A drone's camera rolls on a curved track, driven by a small pinion. Design the toothed part on the track that the pinion drives. Datum: the roll axis; angles from straight up.

- Pinion: module 1.25, 18 teeth, 20 degree pressure angle, sprung against backlash. Its axis is 166.25 mm above the roll axis, and its 4 mm face starts 0.5 mm off the track plate.
- Track plate: 2 mm thick, with 3.1 mm holes at 142.5 mm radius at 0 and ±28 degrees. Screws come through it from the far side.
- Travel: 30 degrees either way.
- Room: rollers reach in to 159 mm radius and out to 126. Spacers, 7 mm across, stand at 142.5 mm radius at ±40 degrees.
- Load: 1.8 N·m about the roll axis.
- Runs dry and dusty, without grease.
- 60 a year.

The centre distance settles the gear: 2 × 166.25 / 1.25 − 18 = 248 teeth on the full circle, a ratio of 13.8. The travel uses 41 of them, and I cut 52 to leave some spare at each end. The sector reaches 37.7 degrees to each side, which keeps the pinion meshed past 30 degrees and ends about 2 mm short of the spacers.

Load on the teeth is 1.8 / 0.155 = 12 N, so wear matters more than strength. I choose 7075 with hard anodising, since the teeth run dry. The blank is milled from sheet, then hobbed while held by its own three screw holes, so the teeth run true to the mounting.

At 4 mm thick, it overlaps the pinion by 3.5 mm and gives the M3 threads their length. The inner edge lies at 137 mm radius, 5.5 mm inside the screws and clear of the rollers.

The model, in CadQuery:

```python
"""Gear sector. z is the roll axis and y points up; angles count from x, so straight up is 90 degrees."""

import math
import cadquery as cq

ARC_R = 160
ARC_INNER_R = 125
ARC_MID_R = (ARC_R + ARC_INNER_R) / 2
SECTOR_ANGLES = (62, 90, 118)
MODULE = 1.25
SECTOR_TEETH = 248
BACKLASH = 0.1
SECTOR_T, SECTOR_INNER_R, SECTOR_SPAN = 4, 137, 51


def polar(r, angle):
    return r * math.cos(math.radians(angle)), r * math.sin(math.radians(angle))


SECTOR_SCREWS = [polar(ARC_MID_R, a) for a in SECTOR_ANGLES]


def tooth_gap(teeth):
    """The gap between two involute teeth of 20 degrees, on +x."""
    pitch = MODULE * teeth / 2
    base, root, tip = pitch * math.cos(math.radians(20)), pitch - 1.25 * MODULE, pitch + 1.2 * MODULE

    def involute(r):
        angle = math.acos(base / r)
        return math.tan(angle) - angle

    radii = [root + (tip - root) * k / 5 for k in range(6)]
    turns = [math.degrees((math.pi * MODULE / 2 + BACKLASH) / 2 / pitch + involute(r) - involute(pitch)) for r in radii]
    lower = [polar(r, -t) for r, t in zip(radii, turns)]
    upper = [polar(r, t) for r, t in zip(radii, turns)]
    return (
        cq.Workplane("XY")
        .spline(lower)
        .lineTo(*upper[-1])
        .spline(upper[::-1])
        .close()
        .extrude(SECTOR_T)
    )


def sector_blank():
    half, tip = 360 / SECTOR_TEETH * (SECTOR_SPAN + 1) / 2, MODULE * (SECTOR_TEETH / 2 + 1)
    return (
        cq.Workplane("XY")
        .moveTo(*polar(SECTOR_INNER_R, 90 - half))
        .threePointArc((0, SECTOR_INNER_R), polar(SECTOR_INNER_R, 90 + half))
        .lineTo(*polar(tip, 90 + half))
        .threePointArc((0, tip), polar(tip, 90 - half))
        .close()
        .pushPoints(SECTOR_SCREWS)
        .circle(1.5)
        .extrude(SECTOR_T)
    )


step = 360 / SECTOR_TEETH
gap = tooth_gap(SECTOR_TEETH).val()
gaps = (
    cq.Workplane("XY")
    .polarArray(0, 90 - step * (SECTOR_SPAN + 1) / 2, step, SECTOR_SPAN + 2, fill=False)
    .eachpoint(lambda loc: gap.moved(loc))
)

result = sector_blank().cut(gaps)
```
